A vacuum dock's bag chamber is closed by a hinged lid, and this seal must hold 30 kPa of suction inside, although only magnets with 12 N in all keep the lid shut before the fan starts. The seal sits in a groove in the lid, 1.7 mm wide at its roof, 1.8 mm at its mouth and 4 mm deep, that runs round a loop of 147 × 277 mm with 20 mm corners on its middle line; with the lid shut, the groove's roof is 7.5 mm above the flat deck round the chamber's opening of 141 × 280 mm, on which the seal closes. The groove's inner wall runs on down to 0.2 mm above the deck. At the hinged end, the hinges' pocket leaves only 2.7 mm of deck beside the opening, along 104 mm. It meets fine dust, is opened every few weeks for years, and 60,000 are made a year.

A solid cord squeezed all round a loop this long would push the lid open against 12 N. So the seal is a thin lip that only bends: 0.7 mm thick measured level, which is 0.6 mm square to its sloping faces, and reaching 0.6 mm past the deck when free. I estimate 3 N for the whole loop, still to be tested.

The lip flares outward by 2.5 mm. When the fan starts, the outside air presses it down on the deck along the two sides, and the seal tightens there as the suction grows.

At the opening's two ends the seal misses its need as long as the opening is 280 mm long. The loop's middle line lies 1.5 mm inside the opening there, and the free lip's edge reaches only 1.4 mm past it. At 2 MPa of stiffness, 1 kPa already bends a lip 4.8 mm long and 0.6 mm thick by nearly 2 mm, so far less than 30 kPa can draw it off the deck and into the opening. So I ask the designer of the dock's upper shell to move the chamber's end walls in by 4.5 mm each, to an opening 271 mm long; the seal is drawn for that. The deck then begins 3 mm inside the middle line, as it does along the sides, and the groove's inner wall stands over it and backs the lip. The hinges' pocket stays where it is, 4.2 mm outside the middle line, and needs a wall of its own toward the chamber. The bent lip's edge lands about 3.6 mm outside that line, so it stays on the deck. How tight the ends are is still to be tested.

Its foot is 2 mm wide and 4 mm high. Foot and groove both taper by 0.6° a side, so it is squeezed by 11 %; it holds without glue and can be replaced.

Silicone stays soft and takes little set over years of standing bent. The ring is pressed in one piece, parted along the lip, so no joint crosses the sealing edge.

The part in FreeCAD (millimetres):

```python
"""Lid seal, drawn at its place in the dock: the deck is at z = 350, and the loop's middle at x = -248.5. Its thin lip bends on the deck under an estimated 3 N in all, and the suction presses it on the deck, whose opening must be 141 x 271 for that."""

import math

import FreeCAD as App
import Part
from FreeCAD import Vector

DRAFT = 0.6
WALL = 2.5
DOCK_TOP = 350
DOCK_HEIGHT = 360
CHAMBER_X = (-319, -178)
LID_SEAL, LID_SEAL_FOOT, LID_SEAL_LIP = (147, 277), (2, 4), (0.7, 2.5, 0.6)  # its middle line; its foot; its lip's thickness measured level, flare and preload


def seal_outline(grow, z):
    middle, r = sum(CHAMBER_X) / 2, 20
    dx, dy = LID_SEAL[0] / 2 - r, LID_SEAL[1] / 2 - r
    arcs = []
    for i, (sx, sy) in enumerate([(1, 1), (-1, 1), (-1, -1), (1, -1)]):
        centre = Vector(middle + sx * dx, sy * dy, z)
        angles = [math.radians(90 * i + a) for a in (0, 45, 90)]
        arcs.append([centre + Vector(math.cos(a), math.sin(a), 0) * (r + grow) for a in angles])
    edges = []
    for i, points in enumerate(arcs):
        edges.append(Part.Arc(*points).toShape())
        edges.append(Part.LineSegment(points[2], arcs[(i + 1) % 4][0]).toShape())
    return Part.Wire(edges)


def bellows(stations, grow=0):
    """A solid of rounded rectangles, lofted along z; stations are (z, how far it is widened there)."""
    return Part.makeLoft([seal_outline(g + grow, z) for z, g in stations], True, True)


def seal_lip(grow):
    """All that lies inside a face of the lid seal's lip."""
    _, flare, preload = LID_SEAL_LIP
    return bellows([(DOCK_TOP - preload, flare), (DOCK_HEIGHT - WALL - LID_SEAL_FOOT[1], 0)], grow)


ceiling, (width, height), lip = DOCK_HEIGHT - WALL, LID_SEAL_FOOT, LID_SEAL_LIP[0]
seal = seal_lip(lip / 2).cut(seal_lip(-lip / 2))

narrowing = height * math.tan(math.radians(DRAFT))
foot = bellows([(ceiling - height, width / 2), (ceiling, width / 2 - narrowing)])
foot = foot.cut(bellows([(ceiling - height, -width / 2), (ceiling, -width / 2 + narrowing)]))

result = seal.fuse(foot).removeSplitter()
Part.show(result)
```
